Carries the rotor of a 140 W servo motor at 3,000 rpm, with torque peaks of 1.3 Nm either way.

- Datum: the flange face; sizes run rearward.
- Front: a standard 9 × 20 mm shaft end, with a 3 × 3 × 14 key centred 11 mm ahead of the datum.
- Front bearing: 12 mm bore, at 2 to 10 mm, inner ring 17.1 mm outside. It locates the shaft, and a 1 mm circlip holds it from the front.
- Rotor core: sheets with a 15 mm bore from 30 to 86 mm, on a 3 × 3 × 56 key, with a 3 mm disc at each end. All are pressed on from the rear.
- Rear bearing: 10 mm bore, at 108 to 116 mm.
- Spacer: 10.2 mm bore, at 116 to 127.3 mm, slid on from the rear. It sets the place of the resolver's rotor.
- Resolver rotor: 9.5 mm bore, at 127.3 to 143.3 mm, held by a tolerance ring 8 mm wide. Later presses must bear on the shaft, not on it.
- 1,000 a year.

Stiff, true seats matter more here than strength: 1.3 Nm loads a 9 mm shaft very little. C45 bar, turned and then ground on all seats, is enough.

The seats must be ground about one axis, and plain ends would give the grinding centres no hold. So each end has a 60° centre hole of 2 mm with a 4.25 mm mouth. It is 4 mm deep, because a centre's sharp tip reaches 3.7 mm down. The rear one also takes the centre that guides the rotor into the motor against the magnets' pull.

The diameters fall from a 17 mm collar toward both ends, so each piece slides freely to its own seat. The collar lies between 10 and 27 mm. Its front stops the bearing's inner ring without touching the outer one, and its rear stops the first disc.

The core seat is 15.03 mm, for a tight fit on the sheets. Behind it the shaft drops to 12.5 mm, which gives the 10.005 mm rear journal its shoulder. The front journal is 12.005 mm, with a circlip groove right ahead of the bearing. The resolver's seat is 9.46 mm, with an 8.5 mm groove for the tolerance ring.

The rear end stands 1 mm beyond the resolver's rotor, so a press can bear on the shaft. Both keyways lie in one line and are milled in one holding.

The part in CadQuery (millimetres):

```python
"""Motor shaft, about the z axis, which runs rearward. The brief's datum, the flange face, is at z = 91 (SHIELD_X)."""

import cadquery as cq

SHIELD_X = 91
COVER_X = 221.5
EDGE, LEAD_IN = 0.3, 0.5  # chamfers of free edges and of seats
PILOT_PLAY = 0.04  # off the diameter of the resolver's seat
SHAFT_D = 12
FRONT_BEARING = (12, 28, 8)
REAR_BEARING = (10, 26, 8)
BEARING_W = FRONT_BEARING[2]
REAR_BEARING_BORE = REAR_BEARING[0]
SHOULDER_D = 17
JOURNAL_D, REAR_JOURNAL_D = SHAFT_D + 0.005, REAR_BEARING_BORE + 0.005  # k5
SHAFT_GROOVE_D = 11.5
SHAFT_GROOVE_W = 1.1
MOTOR_SHAFT_D, MOTOR_SHAFT_LENGTH, MOTOR_SHAFT_GRIP = 9, 20, 0.01
MOTOR_KEY_W = 3
MOTOR_KEY_LENGTH = 14
MOTOR_KEY_X = 80
MOTOR_KEYWAY_SHAFT = 1.8
STACK_X, SHEET_T, SHEETS = 121, 0.5, 112
STACK_LENGTH = SHEETS * SHEET_T
STACK_END = STACK_X + STACK_LENGTH
FRONT_BEARING_X, REAR_BEARING_X = 93, 199
CORE_BORE = 15
CORE_GRIP = 0.03
DISC_T = 3
SHAFT_COLLAR_D, SHAFT_WAIST_D = 17, 12.5
CENTRE_D, CENTRE_MOUTH_D, CENTRE_DEPTH = 2, 4.25, 4  # 60 degree centre holes, for grinding and for the rotor's way into the motor
COVER_SPIGOT_H = 2.5
RESOLVER_LENGTH = 16
RESOLVER_STEP = 6
RESOLVER_BORE = 9.5
RING_GROOVE_D, RING_GROOVE_W = 8.5, 8.2  # for the tolerance ring
CLEAT_HEEL = 0.3
RESOLVER_SEAT_X = COVER_X + COVER_SPIGOT_H
CLEAT_X = RESOLVER_SEAT_X + CLEAT_HEEL
RESOLVER_X = CLEAT_X - RESOLVER_STEP
MOTOR_SHAFT_END = RESOLVER_X + RESOLVER_LENGTH + 1
MOTOR_SHAFT = [
    (MOTOR_SHAFT_D + MOTOR_SHAFT_GRIP, SHIELD_X - MOTOR_SHAFT_LENGTH, LEAD_IN), (MOTOR_SHAFT_D + MOTOR_SHAFT_GRIP, SHIELD_X), (JOURNAL_D, SHIELD_X, 0.2),
    (JOURNAL_D, FRONT_BEARING_X + BEARING_W), (SHAFT_COLLAR_D, FRONT_BEARING_X + BEARING_W, EDGE), (SHAFT_COLLAR_D, STACK_X - DISC_T, EDGE), (CORE_BORE + CORE_GRIP, STACK_X - DISC_T),
    (CORE_BORE + CORE_GRIP, STACK_END + DISC_T + 1), (SHAFT_WAIST_D, STACK_END + DISC_T + 3), (SHAFT_WAIST_D, REAR_BEARING_X), (REAR_JOURNAL_D, REAR_BEARING_X),
    (REAR_JOURNAL_D, RESOLVER_X - 2), (RESOLVER_BORE - PILOT_PLAY, RESOLVER_X - 1), (RESOLVER_BORE - PILOT_PLAY, MOTOR_SHAFT_END, LEAD_IN),
]
MOTOR_SHAFT_GROOVE = (SHAFT_GROOVE_D, FRONT_BEARING_X - SHAFT_GROOVE_W, SHAFT_GROOVE_W)
TOLERANCE_GROOVE = (RING_GROOVE_D, RESOLVER_X + (RESOLVER_LENGTH - RING_GROOVE_W) / 2, RING_GROOVE_W)
SUN_KEY = (MOTOR_SHAFT_D, MOTOR_KEY_X, MOTOR_KEY_LENGTH, MOTOR_KEY_W, MOTOR_KEYWAY_SHAFT)
CORE_KEY = (CORE_BORE, STACK_X + STACK_LENGTH / 2, STACK_LENGTH, MOTOR_KEY_W, MOTOR_KEYWAY_SHAFT)


def contour(outside):
    """The closed half section of a turned piece, as (radius, z), with its chamfers."""
    corners = outside + [(0, outside[-1][1]), (0, outside[0][1])]
    spots, points = [cq.Vector(c[0] / 2, c[1]) for c in corners], []
    for k, (corner, spot) in enumerate(zip(corners, spots)):
        beside = (spots[k - 1], spots[(k + 1) % len(spots)])
        points += [spot + (other - spot).normalized() * corner[2] for other in beside] if len(corner) == 3 else [spot]
    return [(p.x, p.y) for p in points]


def groove(floor, start, width, beyond):
    """The ring a groove takes away, from its floor to the diameter beyond."""
    return cq.Workplane("XY", origin=(0, 0, start)).circle(beyond / 2).circle(floor / 2).extrude(width)


def key_seat(diameter, middle, length, width, depth):
    """The cutter of a shaft's keyway, which opens toward +x."""
    floor = cq.Plane(origin=(diameter / 2 - depth, 0, middle), xDir=(0, 0, 1), normal=(1, 0, 0))
    return cq.Workplane(floor).slot2D(length, width).extrude(MOTOR_KEY_W)


shaft = cq.Workplane("XZ").polyline(contour(MOTOR_SHAFT)).close().revolve(360, (0, 0), (0, 1))
for cut in (MOTOR_SHAFT_GROOVE, TOLERANCE_GROOVE):
    shaft = shaft.cut(groove(*cut, SHOULDER_D))
for key in (SUN_KEY, CORE_KEY):
    shaft = shaft.cut(key_seat(*key))
for end in ("<Z", ">Z"):  # centre holes, front and rear
    shaft = shaft.faces(end).workplane().cskHole(CENTRE_D, CENTRE_MOUTH_D, 60, depth=CENTRE_DEPTH)

result = shaft
```
